Switchgear for a small machine is wired up on the bench and then goes into its control box as one unit, on this carrier. Datum: its centre, seen from the front.
- Box studs: M6 at (±88, ±106). Nuts on them hold the carrier 8.2 mm off the rear wall.
- It passes through a door opening 214 x 264.
- Two mounting rails, 1 mm thick at the screws: M4 at (±75, -60) and (±75, 58).
- Two wiring ducts: M4 at (±60, -110) and (±60, -12).
- All rail and duct screws are M4 x 6, driven from the front. Nobody can hold a nut behind once it is in place.
- Weight carried: about 1 kg.
- Dry interior; 10 a year.

One kilogram on four studs asks little, so 1.5 mm DC01 is stiff enough. At 204 x 250 the plate passes the door opening with 5 mm or more on each side.

The threads are the real question. Tapped straight into 1.5 mm, M4 has about two turns. So the eight screw holes are drawn into collars 1.3 mm high, which gives 2.8 mm of thread, four turns, without loose nuts or weld nuts. The collars rise to the back, and rails and ducts lie flat on the front. Collars and screw ends stay within the 8.2 mm behind the plate.

The plate is punched with standard round and collar tools, front face down, so that the collars form upward. Then it is tapped and powder-coated, with the threads kept bare. The stud holes are 6.6 wide.

The model, in OpenSCAD:

```openscad
// Mounting plate.
//
// The origin is the centre of its back face, with z up. Its front looks along +y, toward the machine's REAR;
// seen from the front, x runs to the left.

$fn = 96;

eps = 0.01;
SIDES = [-1, 1];
CLEARANCE_6 = 6.6;
BOX_H = 300;
DIMPLE_X = 88;
DIMPLE_Z = 106;
DIMPLES = [for (i = SIDES, j = SIDES) [DIMPLE_X * i, BOX_H / 2 + DIMPLE_Z * j]];
PANEL_W = 204;
PANEL_H = 250;
PANEL_T = 1.5;
COLLAR_H = 1.3;
DIN_SCREW_X = 75;
GEAR_Z = 208;
TERMINAL_Z = 90;
DUCT_SCREW_X = 60;
DUCT_Z = [40, 138];
DIN_SCREWS = [for (z = [TERMINAL_Z, GEAR_Z], s = SIDES) [DIN_SCREW_X * s, z]];
DUCT_SCREWS = [for (z = DUCT_Z, s = SIDES) [DUCT_SCREW_X * s, z]];

// A rod along +y from each of these [x, z] points, with z measured from the foot of the box.
module rods(d, length, points, y = 0) {
    for (p = points)
        translate([p[0], y, p[1] - BOX_H / 2])
            rotate([-90, 0, 0])
                cylinder(d = d, h = length);
}

module panel() {
    screws = concat(DIN_SCREWS, DUCT_SCREWS);

    difference() {
        union() {
            translate([-PANEL_W / 2, 0, -PANEL_H / 2])
                cube([PANEL_W, PANEL_T, PANEL_H]);
            // drawn collars, tapped M4
            rods(4 + PANEL_T, COLLAR_H + PANEL_T / 2, screws, -COLLAR_H);
        }
        rods(CLEARANCE_6, PANEL_T + 2 * eps, DIMPLES, -eps);
        rods(4, COLLAR_H + PANEL_T + 2 * eps, screws, -COLLAR_H - eps);
    }
}

panel();
```
